At a rover arm's wrist a flat cable winds and unwinds as the joint turns. This part encloses the coil, leads its outer end out, and stops the joint.

Datum: output shaft's face, z = 0, forearm toward +z.
- Shaft: 8 mm pilot, four M5 on a 16 mm circle, the first at 45°, two 3 mm dowels at 180° and 270° on a 17 mm circle. The forearm's 32 mm foot is bolted on through this part.
- Coil: 25 mm wide, from z = -23.8 to 1.2. Its outer end, 16 mm wide and 0.8 mm thick, lies flat 30.5 mm from the axis, at 0°, and leaves toward +z. The cable is unbroken and cannot be threaded through a hole.
- Rear lid: 63 mm across, z = -26.2 to -24.2, with a felt rim.
- A spur, 6 mm wide, circles the part from 36 to 41 mm radius, its tip at z = -2.5. Stop it 170.5° either way from 0°, with a blow of 26 N m.

Dust, -105 °C, two a year.

Because the cable cannot be threaded, the slot that lets it out continues as a slit down the whole wall, and the strip slides in edgewise. The slot is 18 mm long and 1.5 mm wide, which leaves room for potting.

The drum is turned from aluminium 7075-T6: 68 mm outside with a 1 mm wall, so it stays 2 mm inside the spur's path. Its hub is 3 mm thick and 24 mm across where shaft and forearm clamp it. Round the hub the floor is only 1.5 mm, which gives the coil its width. The wall reaches to z = -26.2, over the lid's felt.

A dog at 180° stops the spur. It reaches to 39.5 mm radius, and its flanks are angled to lie flat on the spur's at both ends of travel. They overlap by 3.5 x 5.5 mm, so 26 N m at 37.75 mm gives 690 N and about 36 MPa. Blends of 1.6 mm lead that force into the thin wall. White paint finishes it.

CAD program (FreeCAD, mm):

```python
"""Wrist drum. The flanks of its dog lie flat on the spur's at both ends of travel."""

import math
import FreeCAD as App
import Part
from FreeCAD import Vector

TRAVEL = {"azimuth": 160, "elevation": 70, "elbow": 290, "wrist": 340, "turret": 350}
OVERTRAVEL = 0.5  # from each end of travel to the hard stop, degrees
SLIP = 0.02
EDGE = 0.3  # lead-in chamfer
CLOSE = {2: 2.2, 3: 3.2, 4: 4.3, 5: 5.3}
DOWEL = 3  # the hardened pins that clock and drive the joints
LINK_SCREW = 5
SMALL_PILOT = 8
SMALL_PCD = 16
SMALL_SCREWS = 4
SMALL_DOWEL_PCD, SMALL_DOWELS, LINK_TURN = 17, (0, 90), {"elbow": 0, "wrist": 180, "turret": 0}
DRUM_D, DRUM_WALL, DRUM_FLOOR, DRUM_HUB_T, DRUM_HUB_D, DRUM_REAR = 68, 1, 1.5, 3, 24, -26.2
OUTER_SLOT = 30.5
SLOT_W = 1.5
SLOT_L = 18
DOG_R, DOG_REAR, DOG_CORNER, WRIST_DEAD = 39.5, -8, 1.6, 180 - TRAVEL["wrist"] / 2 - OVERTRAVEL
SPUR_W = 6
BLOCK_FRONT = 2
LAYER_T = 0.2
LAYERS = 4
STRIP_T = LAYERS * LAYER_T
Z = Vector(0, 0, 1)


def polar(radius, angle):
    return radius * math.cos(math.radians(angle)), radius * math.sin(math.radians(angle))


def half_section(*corners):
    """Half of a turned section from its corners: (diameter, z), or (diameter, z, chamfer)."""
    points = []
    for before, (d, z, *edge), after in zip(corners[-1:] + corners[:-1], corners, corners[1:] + corners[:1]):
        here = Vector(d / 2, 0, z)
        if edge:
            points += [here + (Vector(p[0] / 2, 0, p[1]) - here).normalize() * edge[0] for p in (before, after)]
        else:
            points.append(here)
    return Part.Face(Part.makePolygon(points + points[:1]))


def circle_of(pcd, angles, z=0):
    return [Vector(*polar(pcd / 2, a), z) for a in angles]


def small_dowels(turn, z=0):
    return circle_of(SMALL_DOWEL_PCD, [a + turn for a in SMALL_DOWELS], z)


def small_face_holes(depth, turn=0):
    """The holes for screws and dowels that a part needs to sit on an elbow, wrist or turret shaft."""
    screws = circle_of(SMALL_PCD, [45 + i * 360 / SMALL_SCREWS for i in range(SMALL_SCREWS)])
    holes = [Part.makeCylinder(CLOSE[LINK_SCREW] / 2, depth, p) for p in screws]
    holes += [Part.makeCylinder((DOWEL + SLIP) / 2, depth, p) for p in small_dowels(turn)]
    return holes


def slot_line(x):
    """The middle of a strip's slot: its two ends, and the far end of the slit through which the strip is slid in edgewise."""
    middle, end = x + (SLOT_W - STRIP_T) / 2, (SLOT_L - SLOT_W) / 2  # the strip lies on the slot's inner side
    return (middle, -end), (middle, end), polar(DRUM_D / 2 + SLOT_W, math.degrees(math.atan2(end, middle)))


def strip_slot(a, b, z):
    """A round-ended slot from a to b."""
    a, b = Vector(*a, z), Vector(*b, z)
    along = (b - a).normalize() * (SLOT_W / 2)
    across = Vector(-along.y, along.x, 0)
    edges = [
        Part.LineSegment(a - across, b - across),
        Part.Arc(b - across, b + along, b + across),
        Part.LineSegment(b + across, a + across),
        Part.Arc(a + across, a - along, a - across),
    ]
    return Part.Face(Part.Wire([e.toShape() for e in edges]))


def drum_section():
    inside, floor = DRUM_D - 2 * DRUM_WALL, DRUM_HUB_T - DRUM_FLOOR
    return half_section((SMALL_PILOT, 0), (DRUM_HUB_D, 0), (DRUM_HUB_D, floor), (inside, floor), (inside, DRUM_REAR, EDGE), (DRUM_D, DRUM_REAR), (DRUM_D, DRUM_HUB_T, 0.6), (SMALL_PILOT, DRUM_HUB_T))


def drum_slot():
    """The slot in the floor, and the slit down the wall."""
    start, end, outside = slot_line(OUTER_SLOT)
    slot = strip_slot(start, end, DRUM_HUB_T).extrude(Vector(0, 0, -DRUM_FLOOR))
    slit = strip_slot(end, outside, DRUM_HUB_T).extrude(Vector(0, 0, DRUM_REAR - DRUM_HUB_T))
    return slot, slit


def cable_drum(joint, *stops):
    """Clamped between shaft and link, it bounds the strip's clock spring. Each stop is a solid rooted in the wall."""
    drum = drum_section().revolve(Vector(0, 0, 0), Z, 360)
    # the seam of the turned faces falls in the slit
    x, y = slot_line(OUTER_SLOT)[2]
    drum.rotate(Vector(0, 0, 0), Z, math.degrees(math.atan2(y, x)))
    for stop in stops:
        drum = drum.fuse(stop)
    drum = drum.cut(small_face_holes(DRUM_HUB_T, LINK_TURN[joint]))
    for slot in drum_slot():
        drum = drum.cut(slot)
    return drum.removeSplitter()


# One flank of the dog, from inside the wall through the blend to the tip
root_r = (DRUM_D - DRUM_WALL) / 2
blend_r = DRUM_D / 2 + DOG_CORNER
blend_y = SPUR_W / 2 - DOG_CORNER
centre = Vector(-math.sqrt(blend_r**2 - blend_y**2), blend_y, 0)
flank = [
    centre * (root_r / blend_r),
    centre * (DRUM_D / 2 / blend_r),
    centre + (Vector(0, 1, 0) - centre * (1 / blend_r)).normalize() * DOG_CORNER,
    Vector(centre.x, SPUR_W / 2, 0),
    Vector(-math.sqrt(DOG_R**2 - (SPUR_W / 2) ** 2), SPUR_W / 2, 0),
]
turn = App.Rotation(Z, WRIST_DEAD)
root, wall, blend, foot, tip = [turn.multVec(p) + Vector(0, 0, DOG_REAR) for p in flank]
root2, wall2, blend2, foot2, tip2 = [Vector(p.x, -p.y, p.z) for p in (root, wall, blend, foot, tip)]

outline = [
    Part.LineSegment(root, wall),
    Part.Arc(wall, blend, foot),
    Part.LineSegment(foot, tip),
    Part.Arc(tip, Vector(-DOG_R, 0, DOG_REAR), tip2),
    Part.LineSegment(tip2, foot2),
    Part.Arc(foot2, blend2, wall2),
    Part.LineSegment(wall2, root2),
    Part.Arc(root2, Vector(-root_r, 0, DOG_REAR), root),
]
dog = Part.Face(Part.Wire([e.toShape() for e in outline])).extrude(Vector(0, 0, BLOCK_FRONT - DOG_REAR))

result = cable_drum("wrist", dog)
Part.show(result)
```
